Between a robot's shoulder and elbow runs this arm; its own weight loads the shoulder drive. The shoulder gear unit's output is 130 mm across, let in 4 mm, with twelve M10 threads on a 108 mm circle. The elbow unit, 610 mm away on the same side and in the same plane, is 90 mm across with ten M8 on 70 mm. The units' cases, 160 and 113 mm across, begin 6 mm from that plane and widen to flanges of 189 and 133 mm at 30 and 20 mm from it. The flanges' screw heads stand toward the arm, up to 22 and 15 mm from the plane; the arm must turn clear of them all. Hard rings, 129 and 93 mm across, go under the screw heads. Peak torques are 1,900 and 612 N m. End-stop buffers wait at a radius of 117 mm round the shoulder and 103 mm round the elbow; the arm must reach them 46 and 31 mm beyond the gear units' plane. At each joint's zero, a gauge's sprung feeler must find a notch in the arm's tip there, 111 mm from the shoulder axis and 83 mm from the elbow axis. On the far side, 59 mm from that plane, cable plates fasten by M5 pairs 44 mm apart, at 165 and 488 mm from the shoulder. 400 a year.

The arm must be light and stiff in bending and twist, so it is a closed box in A356. At 400 a year a sand casting with a core makes it in one piece, without a die.

The waist is 90 × 71 mm with walls of about 12 mm. Its section modulus is about 63,000 mm³, so even the full 1,900 N m gives 30 MPa. The core stands on two prints, which leave holes of about 38 mm in the gear side, near the middle of the section where bending stress is low.

Deep round recesses from the far side bring the screw heads close to the gear units and leave floors of 18 and 22 mm. Both gear seats open to one side, so one set-up keeps them parallel.

The stop lugs are cast on. The shoulder's takes 1,900 / 0.117 = 16 kN, so a rib in the hollow ties it to the hub. Notches in both tips locate the zero gauges.

CAD program (build123d, mm):

```python
"""Link arm. x runs from the shoulder axis to the elbow; the gear units' plane is y = -90, and the units stand on its +y side."""

import math
from bisect import bisect
from functools import cache
from itertools import accumulate
from typing import NamedTuple
from build123d import *

LINK_LENGTH = 610
STOCK, DRAFT = 3, 1.5             # machining stock and draft of the castings
RIM_EDGE = 1                      # usual chamfer of a Rim; this arm has none
PITCH = {3: 0.5, 4: 0.7, 5: 0.8, 6: 1, 8: 1.25, 10: 1.5, 16: 2}
CLEAR = {3: 3.4, 4: 4.5, 5: 5.5, 6: 6.6, 8: 9, 10: 11, 16: 18}
POINT = 140                       # drill point angle


class Ring(NamedTuple):
    """A circle of screws."""
    circle: float
    count: int
    size: int
    start: float = 0

    @property
    def at(self):
        return [polar(self.circle / 2, self.start + 360 * k / self.count) for k in range(self.count)]


class Reducer(NamedTuple):
    """A bought gear unit along z, its output face at z = 0 and its input at the far end; journals: where the bearings of its input shaft begin."""
    out_d: float
    body_d: float
    flange_d: float
    body_from: float
    flange_from: float
    flange_to: float
    length: float
    case_ring: Ring
    out_ring: Ring
    input_d: float
    input_to: float
    bore: float = 0
    seal_d: float = 0
    journals: tuple = ()


def polar(r, angle):
    return r * math.cos(math.radians(angle)), r * math.sin(math.radians(angle))


def grid(w, h):
    return [(x, y) for x in sorted({-w / 2, w / 2}) for y in sorted({-h / 2, h / 2})]


R2 = Reducer(130, 160, 189, 6, 30, 50, 66, Ring(174, 24, 8, 7.5), Ring(108, 12, 10), 32, 84, seal_d=80)
R3 = Reducer(90, 113, 133, 6, 20, 36, 60, Ring(123, 16, 5, 11.25), Ring(70, 10, 8), 24, 97, seal_d=46)
NOTCH_D = 2.5
HUB_Y = -90                       # both reducers meet the link arm here
A2_DOG, A2_DOG_HALF, A2_DOG_Y = (99, 134), 7.5, -44      # the link arm's stop dog: radii, half angle, tip
A2_GAUGE_R = 111
LINK_MID = -107
LINK_ROWS = [(-94, -94, 94, -141, -70, 8), (45, -86, 86, -142, -70, 7.5), (115, -67, 67, -144, -70, 6), (220, -52, 52, -146, -72, 5.5),
             (380, -45, 45, -146, -75, 5.5), (490, -48, 48, -145, -76, 5.5), (568, -64, 64, -142, -78, 6.5), (679, -69, 69, -140, -78, 7)]
LINK_ROOM = [(92, -53, 53, -132, -95, 4), (160, -46, 46, -132, -85, 3.5), (220, -40, 40, -133, -84, 3.5), (380, -33, 33, -133, -86, 3.5), (508, -36, 36, -131, -87, 3.5)]
CORE_HOLES, CORE_HOLE_D = (215, 400), 38
A3_DOG_R, A3_DOG, A3_DOG_Y = 90, (40, 36), -59      # the stop dog at the elbow: radial, across; its tip
A2_RECESS, A2_RECESS_Y = 140, -108
A3_RECESS, A3_RECESS_Y = 104, -112
PRESSURE_INSET = 11
CLAMP_X = (165, 488)
CLAMP_Y = -149
CLAMP_SCREWS = grid(0, 44)
A3_GAUGE_R = 83


def left(y, x=0, z=0):
    return Plane((x, y, z), (1, 0, 0), (0, 1, 0))


def right(y, x=0, z=0):
    return Plane((x, y, z), (1, 0, 0), (0, -1, 0))


MIDDLE = [(0, 0)]


class Facing(NamedTuple):
    """All that stands above a face is milled off, over w by h."""
    name: str
    on: Plane
    w: float
    h: float
    above: float = 8


class Pocket(NamedTuple):
    """A milled pocket with round corners. cored: the width that is open already, down to the stock on its floor; lead: the chamfer of a seat;
    only: "rough" or "bore", where two set-ups share the work."""
    name: str
    on: Plane
    w: float
    h: float
    r: float
    depth: float
    at: list = MIDDLE
    above: float = 0
    cored: float = 0
    lead: float = 0
    floor: float = 0
    only: str = ""


class Drilled(NamedTuple):
    """Holes of one kind: drill, flat (a spot face or counterbore), tap or ream."""
    name: str
    on: Plane
    at: list
    d: float
    depth: float
    kind: str = "drill"
    through: bool = False
    above: float = 0
    fine: float = 0

    @property
    def pitch(self):
        return self.fine or PITCH[self.d]

    @property
    def drill_d(self):
        return round(self.d - self.pitch + 0.01, 1) if self.kind == "tap" else round(self.d - (0.2 if self.d < 13 else 0.5), 1) if self.kind == "ream" else self.d

    @property
    def drill_depth(self):
        return self.depth + (0 if self.through else 2.5 * self.pitch if self.kind == "tap" else self.kind == "ream")


class Rim(NamedTuple):
    """A chamfer round a milled face, whose outline is a rectangle with round corners or a circle; arc: from and to which angle of the circle."""
    name: str
    on: Plane
    w: float
    h: float
    r: float
    arc: tuple = ()
    size: float = RIM_EDGE

    def path(self, clear=0):
        if self.arc:
            return Wire([Edge.make_circle(self.r + clear, self.on, *self.arc)])
        return oblong(self.on, self.w + 2 * clear, self.h + 2 * clear, self.r + clear).wire()


def bore(name, on, d, depth, **more):
    return Pocket(name, on, d, d, d / 2, depth, **more)


def tapped(name, on, at, size, depth, **more):
    return Drilled(name, on, at, size, depth, "tap", **more)


def cleared(name, on, at, size, depth, **more):
    return Drilled(name, on, at, CLEAR[size], depth, through=True, **more)


def zero_notch(on):
    return Drilled("zero notch", on, MIDDLE, NOTCH_D, 2, above=0.5)


def outline(points, on=Plane.XY, radii=()):
    """A sketch through points; radii rounds the corners, by their number."""
    with BuildSketch(on) as sketch:
        with BuildLine():
            Polyline(*points, close=True)
        make_face()
        for k, r in dict(radii).items():
            fillet(sketch.vertices().sort_by_distance((*points[k], 0))[0], r)
    return sketch.sketch


def oblong(on, w, h, r=0, at=MIDDLE):
    """A sketch of rectangles, slots or circles."""
    with BuildSketch(on) as sketch:
        with Locations(*at):
            if w == h == 2 * r:
                Circle(r)
            elif min(w, h) == 2 * r:
                SlotOverall(max(w, h), 2 * r, rotation=90 * (h > w))
            elif r:
                RectangleRounded(w, h, r)
            else:
                Rectangle(w, h)
    return sketch.sketch


def prism(on, w, h, r, start, end, at=MIDDLE, mode=Mode.ADD):
    extrude(oblong(on.offset(start), w, h, r, at), end - start, dir=on.z_dir, mode=mode)


def spun(points, on=Plane.XY, radii=()):
    """A solid turned from (radius, height) points about the face's normal."""
    with BuildPart() as part:
        revolve(outline(points, Plane(on.origin, on.x_dir, -on.y_dir), radii), Axis(on.origin, on.z_dir))
    return part.part


def machine(features):
    """Takes milled and drilled features off the piece that is being built."""
    for f in features:
        if isinstance(f, Facing):
            prism(f.on, f.w, f.h, 0, 0, f.above, mode=Mode.SUBTRACT)
            continue
        if isinstance(f, Rim):
            path = f.path()
            outward = (path % 0).cross(f.on.z_dir)
            across = Plane(path @ 0, outward, outward.cross(f.on.z_dir))
            sweep(outline([(-f.size - 0.5, 0.5), (0.5, -f.size - 0.5), (0.5, 0.5)], across), path, mode=Mode.SUBTRACT)
            for stop in f.path(0.4).vertices() if f.arc else ():
                add(spun([(0, -f.size - 0.38), (f.size + 0.88, 0.5), (0, 0.5)], f.on.shift_origin(stop)), mode=Mode.SUBTRACT)
            continue
        if isinstance(f, Pocket) and not f.lead:
            prism(f.on, f.w, f.h, f.r, -f.depth, f.above, f.at, Mode.SUBTRACT)
            continue
        if isinstance(f, Pocket):
            wall = [(f.r + f.lead, f.above), (f.r + f.lead, 0), (f.r, -f.lead), (f.r, -f.depth), (0, -f.depth)]
        else:
            tip = 0 if f.through or f.kind == "flat" else f.drill_d / 2 / math.tan(math.radians(POINT / 2))
            wall = [(f.d / 2, f.above), (f.d / 2, -f.depth)]
            wall += [] if f.through else [(f.drill_d / 2, -f.depth), (f.drill_d / 2, -f.drill_depth)]
            wall += [(0, -f.drill_depth - tip)]
        cutter = spun(list(dict.fromkeys([(0, f.above), *wall])))
        add([f.on.location * Pos(*p) * cutter for p in f.at], mode=Mode.SUBTRACT)


def section(x, z0, z1, y0, y1, n, mid=0):
    """The outline across x. n: 2 an ellipse, 6 nearly square. Both halves lean in from the parting by the draft."""
    z, half, edges = (z0 + z1) / 2, (z1 - z0) / 2, []
    for high in (y1 - mid, y0 - mid):
        lean = min(math.tan(math.radians(DRAFT)) * abs(high), 0.6 * half)
        turns = [k * math.pi / 400 for k in range(401)]
        rise = [abs(math.sin(t)) ** (2 / n) if 0 < k < 400 else 0 for k, t in enumerate(turns)]
        fine = [Vector(x, mid + high * r, z + (half - lean * r) * math.copysign(abs(math.cos(t)) ** (2 / n), math.cos(t))) for t, r in zip(turns, rise)]
        run = [0, *accumulate((b - a).length for a, b in zip(fine, fine[1:]))]
        spots = [(bisect(run, s := run[-1] * k / 16) - 1, s) for k in range(1, 16)]
        points = [fine[0], *(fine[i] + (fine[i + 1] - fine[i]) * ((s - run[i]) / (run[i + 1] - run[i])) for i, s in spots), fine[-1]]
        ways = [Vector(0, way * high, -lean).normalized() * (run[-1] / 16) for way in (1, -1)]
        edges.append(Edge.make_spline(points, ways, parameters=list(range(17)), scale=False))
    return Wire(edges)


def barrel_end(row, depth):
    """Rows that close a body as a barrel about y."""
    x, z0, z1, y0, y1, n = row
    z, y, rows = (z0 + z1) / 2, (y0 + y1) / 2, []
    for f in (0.08, 0.2, 0.3, 0.4, 0.5, 0.6, 0.7, 0.8, 0.87, 0.93, 0.97, 0.99, 1):
        g = (1 - (1 - f * f) ** (n / 2)) ** (1 / n)
        rows.append((x + depth * (1 - math.sqrt(1 - f * f)), z + (z0 - z) * f, z + (z1 - z) * f, y + (y0 - y) * g, y + (y1 - y) * g, 2.6 + (n - 2.6) * f * f))
    return rows


def even(rows):
    """Rows at even steps, on curves that pass through the given ones and never overshoot them."""
    steps = [math.hypot(b[0] - a[0], max(abs(v - u) for u, v in zip(a[1:5], b[1:5]))) for a, b in zip(rows, rows[1:])]
    rates = [[(v - u) / h for u, v in zip(a, b)] for a, b, h in zip(rows, rows[1:], steps)]
    slopes = [rates[0], *([2 * p * q / (p + q) if p * q > 0 else 0 for p, q in zip(a, b)] for a, b in zip(rates, rates[1:])), rates[-1]]
    out, count = [], min(max(round(sum(steps) / 14), 12), 52)
    for i in range(count):
        s, k = i * sum(steps) / (count - 1), 0
        while k < len(steps) - 1 and s > steps[k]:
            s, k = s - steps[k], k + 1
        t, h = s / steps[k], steps[k]
        out.append([(1 + 2 * t) * (1 - t) ** 2 * a + t * (1 - t) ** 2 * h * p + t * t * (3 - 2 * t) * b + t * t * (t - 1) * h * q
                    for a, b, p, q in zip(rows[k], rows[k + 1], slopes[k], slopes[k + 1])])
    return out


def body(rows, start=0, end=0, mid=0, on=Plane.XY):
    """A smooth solid through rows; start and end close it with a barrel of that radius."""
    first = barrel_end(rows[0], start) if start else rows[:1]
    last = barrel_end(rows[-1], -end)[::-1] if end else rows[-1:]
    return Solid.make_loft([on * section(*row, mid) for row in even(first + rows[1:-1] + last)])


def tapered(on, w, h, r, height, edge=0, draft=DRAFT):
    """A boss or sand pocket with draft, standing on a face; edge rounds its far end."""
    less = height * math.tan(math.radians(draft))
    with BuildPart() as part:
        if w == h == 2 * r:
            add(spun([(0, 0), (r, 0), (r - less, height), (0, height)], on))
        else:
            extrude(oblong(on, w, h, r), height, taper=draft)
        if edge:
            fillet(part.faces().sort_by(Axis(on.origin, on.z_dir))[-1].edges(), edge)
    return part.part


LINK_HUBS = [(0, R2, A2_RECESS, A2_RECESS_Y), (LINK_LENGTH, R3, A3_RECESS, A3_RECESS_Y)]
DOG_TIPS = [left(A2_DOG_Y, A2_GAUGE_R), left(A3_DOG_Y, LINK_LENGTH - A3_GAUGE_R)]


@cache
def link_blank():
    with BuildPart() as part:
        add(body(LINK_ROWS, LINK_ROWS[0][2], LINK_ROWS[-1][2], LINK_MID))
        for x in CLAMP_X:
            add(tapered(right(-134, x), 36, 66, 14, -134 - CLAMP_Y + 2.5, draft=8))
            fillet(part.edges(Select.NEW), 2)
        root, (inner, outer) = HUB_Y + 8, A2_DOG
        corners = [polar(inner, -A2_DOG_HALF), polar(outer, -A2_DOG_HALF), polar(outer, A2_DOG_HALF), polar(inner, A2_DOG_HALF)]
        extrude(outline(corners, left(root), dict.fromkeys(range(4), 4)), A2_DOG_Y + 2 - root, taper=DRAFT)
        fillet(part.edges(Select.NEW), 2)
        add(tapered(left(root, LINK_LENGTH - A3_DOG_R), *A3_DOG, 4, A3_DOG_Y + 2 - root))
        fillet(part.edges(Select.NEW), 2)
        for x, unit, recess, floor in LINK_HUBS:
            add(tapered(left(-150, x), recess + 2, recess + 2, recess / 2 + 1, 150 + floor - 2, 4, draft=3), mode=Mode.SUBTRACT)
            d = unit.body_d - 2
            add(tapered(right(-64, x), d, d, d / 2, -64 - HUB_Y - 4 - STOCK, 3, draft=3), mode=Mode.SUBTRACT)
    return part.part


@cache
def link_prints():
    return [tapered(left(LINK_MID, x), CORE_HOLE_D + 2, CORE_HOLE_D + 2, CORE_HOLE_D / 2 + 1, 70, draft=2) for x in CORE_HOLES]


@cache
def link_room():
    """The hollow of the beam"""
    with BuildPart() as part:
        add(body(LINK_ROOM, 26, 30, LINK_MID))
        add(link_prints())
        prism(right(-70, A2_DOG[1] - 49), 98, 38, 19, 0, 70, mode=Mode.SUBTRACT)      # a rib from the hub that carries the stop dog
    return part.part


LINK_CUTS = [
    *[cut for x, unit, recess, floor in LINK_HUBS for cut in (
        bore("reducer case room", left(HUB_Y + 4, x), unit.body_d + 4, 0, above=17),
        bore("reducer seat", left(HUB_Y + 4, x), unit.out_d, 4, lead=1),
        cleared("reducer screws", left(HUB_Y, x), unit.out_ring.at, unit.out_ring.size, HUB_Y - floor + 3),
        bore("screw face", right(floor, x), recess - PRESSURE_INSET + 1, 0, above=3))],
    *[cut for on in DOG_TIPS for cut in (Facing("stop dog", on, 56, 50, 2), zero_notch(on))],
    *[cut for x in CLAMP_X for cut in (Facing("clamp pad", right(CLAMP_Y, x), 44, 74, 3), tapped("clamp plate screws", right(CLAMP_Y, x), CLAMP_SCREWS, 5, 9))],
    Pocket("gate", left(LINK_MID - 26, 0, LINK_ROWS[0][2] + 14), 70, 30, 11, 0, above=54)]      # a small flat
LINK_FIXTURE = cleared("fixture holes under the clamp plates", right(CLAMP_Y - STOCK), [(x, z) for x in CLAMP_X for z in (-11, 11)], 6, 84)


@cache
def make_link_arm():
    with BuildPart() as part:
        add(link_blank())
        add(link_room(), mode=Mode.SUBTRACT)
        machine([*LINK_CUTS, LINK_FIXTURE])
    return part.part


result = make_link_arm()
```
